Please design the outer shell of a toy robot's left thigh. Measure w outward from the leg's seam, and (y, z) aft and up from the floor.

The inner shell meets it at w = 0. Its screw tubes stand at (5.5, 120) and (3, 107.5), and register 1 mm beyond the seam. The heads of 2.3 x 8 mm tapping screws bear in them at w = -3. A 5 mm steel axle at (1.5, 145.5) carries the hip; the underside of its 6.6 mm head lies at w = 6.1. A trim panel with 2.4 mm pegs at (2, 137) and (-1.5, 123) covers the head.

At the knee, (-3, 91.3), the shin brings a peg, 5.95 mm at its tip and 6.05 at w = 8, and a 19 mm round ear whose inner face is at w = 8.3. Two links, 2.4 mm thick, run in the seam. One passes from (-7.2, 138) to (-14.4, 79). The other hangs from this thigh at (4.8, 94) by a 3.6 mm eye, and pushes on it with up to 8 N.

The hip swings ±12° and the knee ±9.4°. One leg may carry the whole 190 g upper body. We build 200,000 a year.

Loads are only a few newtons, so the shape follows the joints and the mould. It is an injection-moulded ABS shell, 1.8 mm thick, drawn straight off the seam.

The axle runs in a 5.2 mm bore from w = 1.5 to 6, inside a boss of about 10 mm. Outside it a 7.6 mm wide pocket takes the head, and the panel hides it.

The lower end becomes a tongue that ends at w = 8, which leaves 0.3 mm to the shin's ear. Its 6.25 mm hole gives the knee peg at least 0.2 mm of play.

The pin for the hanging link is moulded on at 3.4 mm and reaches 3.9 mm past the seam, so the inner shell can support its far end. A rib that stops 1.6 mm from the seam keeps the long link in its plane with 0.4 mm to spare.

Two 5 mm posts with 1.9 mm pilot holes take the screws. Their ends reach 1 mm into the inner shell's tubes and align the seam.

The model, in CadQuery:

```python
"""Left thigh outer. u, v and w are X, Y and Z: aft, up, and outward from the seam."""

import math
import cadquery as cq

WALL = 1.8
DRAFT, PIN_DRAFT, SEAM_DRAFT = 1.0, 0.5, 2.5
PLAY = 0.25  # on the diameter of moulded pivots
PILOT_D = 1.9
BOSS_D, REGISTER = 5.0, 1.0
RIB, LEAD_IN, FIT = 1.1, 0.4, 0.2  # ribs, the mouths of bores, and the play round link pins and hip axle
PEG_HOLE = 2.6
HIP, KNEE = (1.5, 145.5), (-3, 91.3)  # the trunk stands over the hip
SHIN_LINK = ((4.8, 94), (-0.3, 72.5))  # pins on thigh and gear case
LINK_PIN = 3.4
LINK_ROOM = 1.4
LINK_CORE = 1.5
AXLE_D = 5
AXLE_SEAT = 6
CLIP_D = 7
PIVOT_D = 6
TAKE_UP, PRESSED = 0.09, {HIP: 230, KNEE: 258}  # how far a hole's middle stands off its pivot, and the way in which each pivot's pin is pressed, in degrees
THIGH = [(152.6, -2.5, 6, 2.2, 2.6, 0.64), (151.3, -6.8, 10.3, 4.4, 5.4, 0.66), (148, -10.8, 14, 6.7, 8.1, 0.67), (141, -14.4, 16.6, 9.8, 11.3, 0.68), (131, -16.8, 17, 12.7, 13.7, 0.7),
         (121, -18, 15.2, 14.7, 15.1, 0.73), (110, -18.8, 12.6, 16, 15.4, 0.76), (100, -20, 11, 16.4, 15.7, 0.8), (95, -20.8, 10.8, 16.3, 15.8, 0.82), (90.6, -18.8, 10.6, 14.8, 14.4, 0.82)]
TONGUE, TONGUE_W = [(-16.5, 96), (-16.5, 84.6), (-11, 84.6), (-8.5, 86.7), (0, 86.7), (2, 84.3), (9.4, 84.3), (9.4, 96)], 8
THIGH_SCREWS = [(5.5, 120), (3, 107.5)]
THIGH_PANEL_PEGS = [(2, 137), (-1.5, 123)]
KNEE_EAR_D = 19


def toward(point, distance, angle):
    a = math.radians(angle)
    return point[0] + distance * math.cos(a), point[1] + distance * math.sin(a)


def lean(depth, draft=DRAFT):
    return depth * math.tan(math.radians(draft))


def rectangle(u0, u1, v0, v1, radius=0):
    return [(u0, v0, radius), (u1, v0, radius), (u1, v1, radius), (u0, v1, radius)]


def outline(corners, grow=0.0):
    """A polygon of (u, v) or (u, v, radius), moved outward by grow."""
    points = [cq.Vector(c[0], c[1], 0) for c in corners]
    hand = math.copysign(1, sum(a.cross(b).z for a, b in zip(points, points[1:] + points[:1])))
    ends, edges = [], []
    for k, corner in enumerate(corners):
        before, after = (points[k] - points[k - 1]).normalized(), (points[(k + 1) % len(points)] - points[k]).normalized()
        bend = math.atan2(before.cross(after).z, before.dot(after))
        out = (before - after).normalized() * math.copysign(1, bend)
        point = points[k] + out * (hand * grow / math.cos(bend / 2))
        if len(corner) > 2 and corner[2]:
            radius = max(corner[2] + grow * math.copysign(1, bend * hand), 0.15)
            run = radius * math.tan(abs(bend) / 2)
            ends.append((point - before * run, point - (before - after).normalized() * (radius / math.cos(bend / 2) - radius), point + after * run))
        else:
            ends.append((point,))
    for this, following in zip(ends, ends[1:] + ends[:1]):
        if len(this) == 3:
            edges.append(cq.Edge.makeThreePointArc(*this))
        edges.append(cq.Edge.makeLine(this[-1], following[0]))
    return cq.Wire.assembleEdges(edges)


def prism(corners, w0, w1, draft=DRAFT):
    """The outline at w0, narrowing toward w1 by the draft; a negative draft widens it."""
    taper = lean(abs(w1 - w0), draft)
    wires = [outline(corners).moved(cq.Location((0, 0, w0))), outline(corners, -taper).moved(cq.Location((0, 0, w1)))]
    return cq.Workplane(obj=cq.Solid.makeLoft(wires, True))


def spun(profile, at=(0, 0)):
    """A profile of (radius, w) turned about the pull."""
    return cq.Workplane("XZ").polyline(profile).close().revolve(360, (0, 0, 0), (0, 1, 0)).translate((at[0], at[1], 0))


def post(at, d, w0, w1, draft=PIN_DRAFT, edge=0.0):
    """A round boss, pin or hole of diameter d at w0, narrowing toward w1, where its edge may be broken."""
    r1, way = d / 2 - lean(abs(w1 - w0), draft), math.copysign(1, w1 - w0)
    return spun([(0, w0), (d / 2, w0), *([(r1, w1 - way * edge), (r1 - edge, w1)] if edge else [(r1, w1)]), (0, w1)], at)


def funnel(at, d, w0, w1, edge=LEAD_IN, draft=PIN_DRAFT):
    """A hole with a lead-in at its mouth w0, narrowing to diameter d at w1."""
    r, way = d / 2 + lean(abs(w1 - w0), draft), math.copysign(1, w1 - w0)
    return spun([(0, w0 - way * 0.1), (r + edge + 0.1, w0 - way * 0.1), (r, w0 + way * edge), (d / 2, w1), (0, w1)], at)


def evenly(rows, count):
    """Rows at even steps, on curves that pass through the given ones and never overshoot them."""
    steps = [math.hypot(b[0] - a[0], max(abs(q - p) for p, q in zip(a[1:4], b[1:4]))) for a, b in zip(rows, rows[1:])]
    rates = [[(q - p) / h for p, q in zip(a, b)] for a, b, h in zip(rows, rows[1:], steps)]
    slopes = [rates[0], *([2 * p * q / (p + q) if p * q > 0 else 0 for p, q in zip(a, b)] for a, b in zip(rates, rates[1:])), rates[-1]]
    out = []
    for i in range(count):
        s, k = i * sum(steps) / (count - 1), 0
        while k < len(steps) - 1 and s > steps[k]:
            s, k = s - steps[k], k + 1
        t, h = s / steps[k], steps[k]
        out.append([(1 + 2 * t) * (1 - t) ** 2 * a + t * (1 - t) ** 2 * h * p + t * t * (3 - 2 * t) * b + t * t * (t - 1) * h * q for a, b, p, q in zip(rows[k], rows[k + 1], slopes[k], slopes[k + 1])])
    return out


def skin(rows, grow=0.0, base=0.0):
    """Half of a smooth body over the seam, lofted through rows of (station, from, to, depth, fullness) and moved out by grow.
    Its sides and ends lean in by the seam's draft."""
    rows, wires, slant = evenly(rows, min(2 * len(rows) + 2, 24)), [], math.tan(math.radians(SEAM_DRAFT))
    first, last = rows[0][0], rows[-1][0]
    for k, (s, a0, a1, depth, full) in enumerate(rows):
        near, far = rows[max(k - 1, 0)], rows[min(k + 1, len(rows) - 1)]
        slopes = [(far[i] - near[i]) / (far[0] - near[0]) for i in (1, 2, 3)]
        fades = [max(0, 1 - abs(s - end) / min(12, (last - first) / 2)) ** 2 for end in (first, last)]
        shift = grow * (fades[1] - fades[0])
        g0, g1, gw = (grow * min(math.hypot(1, m), 1.5) + way * m * shift * (abs(m) < 1 or (1 / abs(m)) ** 2) for m, way in zip(slopes, (-1, 1, 1))) if grow else (0, 0, 0)
        middle = (a0 + a1) / 2
        a0, a1, depth = min(a0 - g0, middle - 0.3 * (middle - a0)), max(a1 + g1, middle + 0.3 * (a1 - middle)), max(depth + gw, 0.3 * depth)
        shear, rise = slant * (1 - 2 * (s - first) / (last - first)), base + full * (depth - base)
        inset = min(slant * rise, 0.4 * (1 - full) * min(a1 - middle, middle - a0) + 0.05)
        poles = [(a0, base), (a0 + inset, rise), (middle + full * (a0 - middle), depth), (middle + full * (a1 - middle), depth), (a1 - inset, rise), (a1, base)]
        p = [cq.Vector(a, s + shift + shear * w, w) for a, w in poles]
        arch = cq.Edge.makeSpline(
            [p[0], (p[2] + p[3]) * 0.5, p[5]],
            tangents=[(p[1] - p[0]) * 3, (p[3] - p[2]) * 1.5, (p[5] - p[4]) * 3],
            parameters=[0.0, 1.0, 2.0],
            scale=False,
        )
        wires.append(cq.Wire.assembleEdges([arch, cq.Edge.makeLine(p[5], p[0])]))
    return cq.Workplane(obj=cq.Solid.makeLoft(wires))


def height(body, at):
    """How far the solid's top lies over the seam at a point."""
    line = cq.Edge.makeLine(cq.Vector(at[0], at[1], 0), cq.Vector(at[0], at[1], 40))
    return max(vertex.Z for vertex in line.intersect(body.val()).Vertices())


def boss(at, d=BOSS_D, start=-1.0):
    return post(at, d, start, 36, -PIN_DRAFT)


def web(at, length=9, start=0.6, wide=RIB):
    """A rib that ties a boss to the wall beside it."""
    return prism(rectangle(at[0], at[0] + length, at[1] - wide / 2, at[1] + wide / 2), start, 36, draft=-PIN_DRAFT)


def pilot(at, depth):
    return post(at, PILOT_D, -REGISTER - 0.5, min(depth, 14 - REGISTER))


def spigot(at, start=0.3):
    """The end of a screw's boss, which registers in the tube of the other half."""
    return post(at, BOSS_D + lean(start + REGISTER, PIN_DRAFT), start, -REGISTER, edge=0.3).cut(pilot(at, start + 1))


def hole_for(pivot, way=1):
    """The middle of the hole in which a pivot's pin bears."""
    return toward(pivot, -way * TAKE_UP, PRESSED[pivot])


def link_core(at, depth):
    return post(at, LINK_CORE, -LINK_ROOM - 3, depth)


def link_pin(at):
    pin = post(at, LINK_PIN + 0.03, LINK_ROOM + 0.5, -LINK_ROOM - 2.5, edge=LEAD_IN / 2)
    return pin.cut(link_core(at, LINK_ROOM + 1))


rows = [(v, u0, u1, outer, full) for v, u0, u1, outer, _, full in THIGH[::-1]]
inside, ear_d, ear_w = skin(rows, -WALL, base=-0.5), KNEE_EAR_D + 0.8, TONGUE_W
hip, seat = hole_for(HIP, -1), CLIP_D / 2 + 0.3
inner_end, outer_end = 1.5, AXLE_SEAT  # of the axle's bearing

# what the cavity gives
form = (
    skin(rows)
    .union(prism(TONGUE, 0, TONGUE_W))
    .cut(post(KNEE, ear_d, ear_w, 30, -DRAFT))
    .cut(prism(rectangle(-seat, seat, -seat, 15, seat - 0.1), outer_end, 20, draft=-DRAFT).translate((HIP[0], HIP[1], 0)))
    .cut(funnel(hip, AXLE_D + FIT - 0.02, outer_end, outer_end - LEAD_IN - 0.1))
)

# what the core takes out of it
hollow = (
    inside
    .union(prism(rectangle(TONGUE[0][0] + 1, TONGUE[-1][0] - 1.4, 80, 97), -0.5, TONGUE_W - WALL))
    .cut(post(KNEE, ear_d + 2 * WALL, ear_w - WALL, 30, -DRAFT))
    .cut(boss(SHIN_LINK[0], LINK_PIN + 1.4, LINK_ROOM))
    .cut(boss(HIP, AXLE_D + 5.2, inner_end))
    .cut(prism(rectangle(-30, -7, 112, 113.2), LINK_ROOM + 0.2, 30, draft=-PIN_DRAFT))  # keeps the link in its plane
    .union(post(hole_for(KNEE), PIVOT_D + PLAY, -1, ear_w + 1, 0))
)
for at in THIGH_SCREWS:
    hollow = hollow.cut(boss(at)).cut(web(at))
for at in THIGH_SCREWS:
    hollow = hollow.union(pilot(at, height(inside, at) - 0.5))
hollow = hollow.union(link_core(SHIN_LINK[0], ear_w - WALL))
for at in THIGH_PANEL_PEGS:
    hollow = hollow.union(post(at, PEG_HOLE, 0, 20, 0))
hollow = hollow.union(funnel(hip, AXLE_D + FIT, inner_end, outer_end))

result = form.cut(hollow)
# what reaches across the parting
for at in THIGH_SCREWS:
    result = result.union(spigot(at))
result = result.union(link_pin(SHIN_LINK[0]))
```
